Design the left wall of an arcade game cabinet, 2,000 a year, for bars with wet-mopped floors. Datum: floor level at the cabinet's front; (depth, height) in mm.

Twelve 18 mm panels butt against its inner face. Outer face's start/direction/length, thickness left of travel: (93,25)/0°/637; (75,228)/-90°/223; (33,228)/0°/60; (15,790)/-90°/575; (33,360)/0°/182; (215,780)/-90°/420; (175,956)/-20°/380; (269,1476)/-60°/120; (132,1600)/-42°/185; (748,1483)/154°/672; (748,1350)/90°/113; (748,5)/90°/255. Each has a tongue 14 thick from its outer face, 6.5 long, 20 short of both edges, and a Ø6 dowel 8 beyond at mid-length. The wall also covers the ends of the control deck, (10,903)/28°/205 with buttons 12 proud, the screen glass, (185,972)/70°/444, and the marquee, (132,1600)/86°/178.

Screws, Ø3.5 to 4.2, entering up to 15: three, pitch 160, (283,1170)/70°; three, pitch 440, (720,725)/90°; pairs, pitch 40, (104,938)/28°, (379,1387)/-20°, (708,1280)/90°; pair, pitch 36, (95,828)/28°; rectangles 178x88 (345,640), 158x98 (540,450), 196x80 (560,680).

Edge trim: barbed stem, 8 long, for a 1.6 slot. Room: 850x2,000.

Twelve panels and 26 screws land on one face, so I use 18 mm faced plywood, varnished, and rout its housings and drill its holes from that face in one setting. The housings are 7 mm deep for the 6.5 mm tongues and leave 11 mm of board. They are 14.2 mm wide and 22 mm longer than the tongues, with rounded corners that suit the cutter; the dowel holes fix each panel's place along its housing.

Pilot and dowel holes are 15.5 mm deep. That takes the screws and leaves 2.5 mm, so nothing shows outside.

The outline follows the panels. It stands 15 mm in front of the front panel and 12 mm behind the back rails, which protects their faces. The foot ends 5 mm above the floor, clear of a wet mop's film. The corners that the trim passes have a 12 mm radius so that it can bend round them. Its slot, 1.6 wide and 9 deep, runs along the middle of the front and top edges.

The part in CadQuery (millimetres):

```python
"""Left side."""

from math import cos, radians, sin, tan
import cadquery as cq

SIDES = (-1, 1)


def step(point, length, angle):
    return point[0] + length * cos(radians(angle)), point[1] + length * sin(radians(angle))


def lean(point, angle):
    """A frame at (y, z) whose y axis rises at the angle; x stays across the cabinet."""
    return cq.Location((0, *point), (angle, 0, 0))


def on_side(point, angle):
    """A frame on the side, with z into the cabinet."""
    return lean(point, angle) * cq.Location((0, 0, 0), (0, 90, 0))


def grid(x, y):
    return [(i * x, j * y) for i in SIDES for j in SIDES]


def at(place, points):
    """The (y, z) of points given in a frame."""
    return [(place * cq.Location((x, y, 0))).toTuple()[0][1:] for x, y in points]


DEPTH, HEIGHT, PLY = 760, 1810, 18
KICK_Y, KICK_Z, SKIRT_Z, ROOF_TILT, CROWN_Y = 60, 210, 5, 26, 115
PROFILE = [(KICK_Y, SKIRT_Z), (KICK_Y, KICK_Z), (0, KICK_Z), (0, 920), (150, 1010), (230, 1490), (100, 1595), (CROWN_Y, HEIGHT),
           (DEPTH, HEIGHT - (DEPTH - CROWN_Y) * tan(radians(ROOF_TILT)))]
CORNER_R = 12
BARB_T, TRIM_SLOT = 1.6, 9
TENON_T, HOUSING, SHOULDER, CUT_R = 14, 7, 20, 5.5  # tenons are cut to thickness, as plywood varies
DOWEL_D = 6  # one in each tenon leads it in and places it along its housing
PILOT = 2.8
PILOT_L = 15.5
INSET, FRONT_TOP, FRONT_FOOT = 15, 790, 215
TOE_Z, FLOOR_Z, BACK_Y = 228, 25, 748
DECK_T, DECK_EDGE, DECK_TILT, DECK_L = 2.5, (10, 903), 28, 205
SCREEN_TILT, GLASS_L, GLASS_T, SURROUND_T = 70, 444, 5, 9
SILL = step(step(step(DECK_EDGE, DECK_L, DECK_TILT), DECK_T + 1.5, SCREEN_TILT - 90), -28, SCREEN_TILT)
SCREEN = lean(SILL, SCREEN_TILT)
SPEAKER_TILT, SPEAKER_L, HOOD_TILT, HOOD_L = 60, 120, 42, 185
KNEE = step(step(step(SILL, GLASS_L - 18, SCREEN_TILT), 2, SCREEN_TILT + 90), -SPEAKER_L, -SPEAKER_TILT)
CHIN = step(KNEE, -HOOD_L, -HOOD_TILT)
MARQUEE_TILT = 86
MARQUEE_H = 178
BROW = step(CHIN, MARQUEE_H, MARQUEE_TILT)
ROOF_L = (BACK_Y - BROW[0]) / cos(radians(ROOF_TILT))
EAVE = step(BROW, ROOF_L, -ROOF_TILT)
CASH_Z, PARTITION_Y, PARTITION_TOP, HATCH_Z, HATCH_H, SHELF_LIP = 360, 215, 780, 260, 1090, 4
TOE_BACK = KICK_Y + INSET + PLY
PANELS = {
    "Floor": (lean((TOE_BACK, FLOOR_Z), 0), BACK_Y - PLY - TOE_BACK),
    "Kick panel": (lean((KICK_Y + INSET, TOE_Z), -90), TOE_Z - SKIRT_Z),
    "Toe board": (lean((INSET + PLY, TOE_Z), 0), KICK_Y),
    "Front panel": (lean((INSET, FRONT_TOP), -90), FRONT_TOP - FRONT_FOOT),
    "Cash shelf": (lean((INSET + PLY, CASH_Z), 0), PARTITION_Y - INSET - PLY),
    "Partition": (lean((PARTITION_Y, PARTITION_TOP), -90), PARTITION_TOP - CASH_Z),
    "Monitor shelf": (SCREEN * cq.Location((0, -PLY, SHELF_LIP), (-90, 0, 0)), 380),
    "Speaker panel": (lean(KNEE, -SPEAKER_TILT), SPEAKER_L),
    "Hood": (lean(CHIN, -HOOD_TILT), HOOD_L),
    "Roof": (lean(EAVE, 180 - ROOF_TILT), ROOF_L),
    "Top rail": (lean((BACK_Y, HATCH_Z + HATCH_H), 90), EAVE[1] - PLY / cos(radians(ROOF_TILT)) - HATCH_Z - HATCH_H),
    "Bottom rail": (lean((BACK_Y, SKIRT_Z), 90), HATCH_Z - SKIRT_Z),
}
DOWEL_AT = [p for place, length in PANELS.values() for p in at(place * cq.Location((0, length / 2, TENON_T / 2)), [(0, 0)])]
GLASS_CLEAT, GLASS_CLEAT_HOLES = (20, 400, 20), [(0, y) for y in (-160, 0, 160)]
DOOR_CLEAT, DOOR_CLEAT_HOLES = (20, 990, 20), [(0, y) for y in (-440, 0, 440)]  # the rear door shuts against this strip, which reaches below the door's foot and keeps it from sliding inward off the bottom rail
DECK_CLEAT, DECK_CLEAT_HOLES = (26, 80, 35), [(0, -20), (0, 20)]
STOP_BLOCK, STOP_BLOCK_HOLES = (20, 80, 20), [(0, -20), (0, 20)]
DOOR_CLEAT_Z, DECK_CLEAT_Y, GLASS_PLAY = 725, 100, 3
GLASS_CLEAT_AT = on_side(step(step(SILL, 220, SCREEN_TILT), GLASS_T + SURROUND_T + GLASS_CLEAT[0] / 2, SCREEN_TILT - 90), SCREEN_TILT)
DOOR_CLEAT_AT = on_side((BACK_Y - PLY - DOOR_CLEAT[0] / 2, DOOR_CLEAT_Z), 90)
DECK_CLEAT_AT = on_side(step(step(DECK_EDGE, DECK_CLEAT_Y, DECK_TILT), DECK_CLEAT[0] / 2, DECK_TILT - 90), DECK_TILT)
CLEAT_SCREWS = at(GLASS_CLEAT_AT, GLASS_CLEAT_HOLES) + at(DOOR_CLEAT_AT, DOOR_CLEAT_HOLES)
DECK_CLEAT_SCREWS = at(DECK_CLEAT_AT, DECK_CLEAT_HOLES)
GLASS_STOP = step(step(SILL, GLASS_L + GLASS_PLAY + STOP_BLOCK[0] / 2, SCREEN_TILT), STOP_BLOCK[1] / 2, SCREEN_TILT - 90)
STOP_SCREWS = at(on_side(GLASS_STOP, SCREEN_TILT - 90), STOP_BLOCK_HOLES)
LATCH_Y = 40
LATCH_DROP = 80
LATCH_HOLES = [(-26, -18), (-26, 18)]
LATCH_AT = on_side(step(step(DECK_EDGE, LATCH_Y, DECK_TILT), LATCH_DROP, DECK_TILT - 90), DECK_TILT + 180)
LATCH_SCREWS = at(LATCH_AT, LATCH_HOLES)
UNITS = {
    "Power supply": (on_side((560, 680), 90), grid(98, 40)),
    "Interlock": (on_side((BACK_Y - PLY - 22, 1280), 90), [(0, -20), (0, 20)]),
}
PCB_EDGE = 6
INTERFACE = (on_side((345, 640), 90), (190, 100))
GAME = (on_side((540, 450), 90), (170, 110))


def board_holes(size):
    return grid(size[0] / 2 - PCB_EDGE, size[1] / 2 - PCB_EDGE)


SPACER_AT = [p for place, size in (INTERFACE, GAME) for p in at(place, board_holes(size))]
SCREWS = {name: at(place, holes) for name, (place, holes) in UNITS.items()}


def trim_path(beyond=0):
    points = [*PROFILE[:-1], step(PROFILE[-1], beyond, -ROOF_TILT)]
    return cq.Wire.makePolygon([cq.Vector(0, y, z) for y, z in points]).fillet(CORNER_R)


back = cq.Wire.makePolygon([cq.Vector(0, y, z) for y, z in (PROFILE[-1], (DEPTH, SKIRT_Z), PROFILE[0])])
outline = cq.Wire.assembleEdges([*trim_path(), *back])
board = cq.Workplane("YZ").add(outline).toPending().extrude(PLY / 2, both=True)

# slot for the trim
slot = (
    cq.Workplane("XY", origin=(0, KICK_Y, SKIRT_Z))
    .rect(BARB_T, 2 * TRIM_SLOT)
    .sweep(trim_path(TRIM_SLOT), transition="transformed")
)
board = board.cut(slot)

# stopped housings
for place, length in PANELS.values():
    middle = place * cq.Location(((PLY - HOUSING) / 2, length / 2, TENON_T / 2))
    housing = (
        cq.Workplane(cq.Plane(middle))
        .box(HOUSING, length - 2 * SHOULDER + 4 * CUT_R, TENON_T + 0.2)
        .edges("|X")
        .fillet(CUT_R)
    )
    board = board.cut(housing)

screws = CLEAT_SCREWS + DECK_CLEAT_SCREWS + STOP_SCREWS + LATCH_SCREWS + SPACER_AT + SCREWS["Power supply"] + SCREWS["Interlock"]
for places, d in ((screws, PILOT), (DOWEL_AT, DOWEL_D)):
    holes = cq.Workplane("YZ", origin=(PLY / 2, 0, 0)).pushPoints(places).circle(d / 2).extrude(-PILOT_L)
    board = board.cut(holes)

result = board
```
